The camera turret on a robotic mower's nose needs a coloured lid that stays bright in the sun and shows no fasteners. The turret's flat top slopes down forward by 7 degrees from z 220 at x 403 (x forward from the drive axle, z up from the lawn). It is about 90 mm long, 114 wide at the back and 62 at the front, with walls leaning in by 4 degrees. At (430, ±20) it has two cups, at least 8 mm across, with floors at z 204 and holes for 3.5 mm screws from inside. Rain runs over it and hands may press on it; 20,000 a year.

Colour that lasts outdoors points to ASA, and the volume to moulding. The cap is a shallow tray turned upside down, 6 mm high, with a roof of 2.8 mm at its border and 2.2 mm inside it, and a rim about 3 mm wide that rests on the turret's sloping top.

It is set in 2 mm from the turret's edge all round. A small error in position then reads as a step and not as an overhang. The walls continue the turret's 4 degree lean, and the upper edge is rounded by 4.5.

Two 6.8 mm bosses reach down through the cups to z 204 and take the screws from inside, so no screw shows on top. They also place the cap to within about 0.6 mm. A raised border, 0.6 mm high, runs round the roof.

Under a plain roof, a sink mark would show over each boss: its wall is about 2.4 mm thick where it meets the 2.2 mm roof, and the usual limit is 60% of the roof, or 1.3 mm. So the roof's underside is sunk by 0.7 mm in a ring 2 mm wide round each boss, and the bore runs 0.7 mm deeper. That leaves 1.5 mm of roof beside the boss's wall. The largest ball that fits into the plastic where they meet is then 2.4 mm across, as at a wall of 1.3 mm under a plain roof; without the ring it would be 2.8 mm.

The part in build123d (millimetres):

```python
"""Pod cap."""

import math
from build123d import *

POD_PLAN = [(392, 66), (495, 36)]
POD_BASE = 120
POD_LEAN = 4
POD_TOP, POD_SLOPE, POD_CAP, CAP_BEAD = (403, 220), 7, 6, (16, 0.6)  # the bead round the cap: how far it reaches in from the plan, and its height
POD_CUP, POD_CUP_Z = (430, 20), 204
DRAFT = 1
CUT = Mode.SUBTRACT


def both(spots):
    """Each place and its mirror image on the right."""
    return [(x, side * y, *rest) for x, y, *rest in spots for side in (1, -1)]


def outline(corners, grow=0):
    """A face from its corners (x, y, radius), clockwise, grown all round."""
    points, edges = [Vector(x, y) for x, y, _ in corners], []
    for a, b, c, (*_, radius) in zip([points[-1], *points], points, [*points[1:], points[0]], corners):
        u, v = (b - a).normalized(), (c - b).normalized()
        m, n, turn = Vector(-u.Y, u.X), Vector(-v.Y, v.X), math.atan2(-u.cross(v).Z, u.dot(v))
        b += (m + n) * (grow / (1 + m.dot(n)))
        radius = radius and max(radius + math.copysign(1, turn) * grow, 1)
        back = radius * math.tan(abs(turn) / 2)
        edges.append([b - u * back, b + (v - u).normalized() * (math.hypot(radius, back) - radius), b + v * back] if radius else [b])
    lines = [Edge.make_line(p[-1], q[0]) for p, q in zip(edges, [*edges[1:], edges[0]])]
    return Face(Wire([*lines, *(Edge.make_three_point_arc(*e) for e in edges if len(e) == 3)]))


def plan(half, grow=0):
    """The same from the corners of its left half, tail first."""
    return outline([*half, *((x, -y, r) for x, y, r in half[::-1] if y)], grow)


def prism(face, z0, z1, draft=DRAFT):
    """The face at z0, drawn up or down to z1; it narrows on the way by the draft."""
    solid = Solid.extrude(face, (0, 0, abs(z1 - z0)))
    if draft:
        solid = solid.draft([side for side in solid.faces() if abs(side.normal_at().Z) < 0.5], Plane.XY, draft)
    return Pos(0, 0, z0) * (solid if z1 > z0 else solid.mirror(Plane.XY))


def turned(*points):
    """A solid about z from its half section (radius, z)."""
    return Solid.revolve(Face(Wire.make_polygon([(r, 0, z) for r, z in points])), 360, Axis.Z)


def pin(d, z0, z1, draft=0):
    """Diameter d at z1; it grows toward z0 by the draft."""
    return turned((0, z0), (d / 2 + abs(z1 - z0) * math.tan(math.radians(draft)), z0), (d / 2, z1), (0, z1))


def pilot(screw, mouth, floor):
    """The cored hole of a thread-forming screw, with its lead-in."""
    r, way = 0.39 * screw, math.copysign(1, floor - mouth)
    return turned((0, mouth), (r + 0.5, mouth), (r, mouth + way * 0.7), (r - 0.01 * abs(floor - mouth), floor), (0, floor))


def block(x0, x1, y0, y1, z0, z1):
    return Solid.make_box(x1 - x0, y1 - y0, z1 - z0, Plane((x0, y0, z0)))


def filleted(solid, radius, which):
    return solid.fillet(radius, [edge for edge in solid.edges() if which(edge)])


def pod_hull(grow=0, top=None):
    """The pod's leaning walls, to the given distance over its sloping top."""
    hull = prism(plan([(x, y, 0) for x, y in POD_PLAN], grow), POD_BASE, 240, POD_LEAN)
    hull = filleted(hull, 8 + grow, lambda e: e.bounding_box().size.Z > 50)
    return hull if top is None else hull & pod_deck(top)


def pod_deck(lift):
    return Pos(POD_TOP[0], 0, POD_TOP[1]) * Rot(0, POD_SLOPE, 0) * block(-100, 200, -100, 100, -200, lift)


with BuildPart() as cap:
    hull = pod_hull(-2, POD_CAP)
    add(hull.fillet(4.5, hull.faces().sort_by(Axis.Z)[-1].edges()))
    add([pod_deck(0), pod_hull(-5, POD_CAP - 2.8)], mode=CUT)
    add(prism(plan([(x, y, CAP_BEAD[0] + 3) for x, y in POD_PLAN], -CAP_BEAD[0]), 240, 200) - pod_deck(POD_CAP - CAP_BEAD[1]), mode=CUT)
    for x, y in both([POD_CUP]):
        add(Pos(x, y) * pin(10.8, POD_CUP_Z, 230, DRAFT) & pod_deck(POD_CAP - 2.1), mode=CUT)  # the roof is thinner round each boss and over its bore, against sink marks
        add(Pos(x, y) * (pin(6.8, 230, POD_CUP_Z, 0.6) - pilot(3.5, POD_CUP_Z, 231)) & pod_deck(POD_CAP - 1))

result = cap.part
```
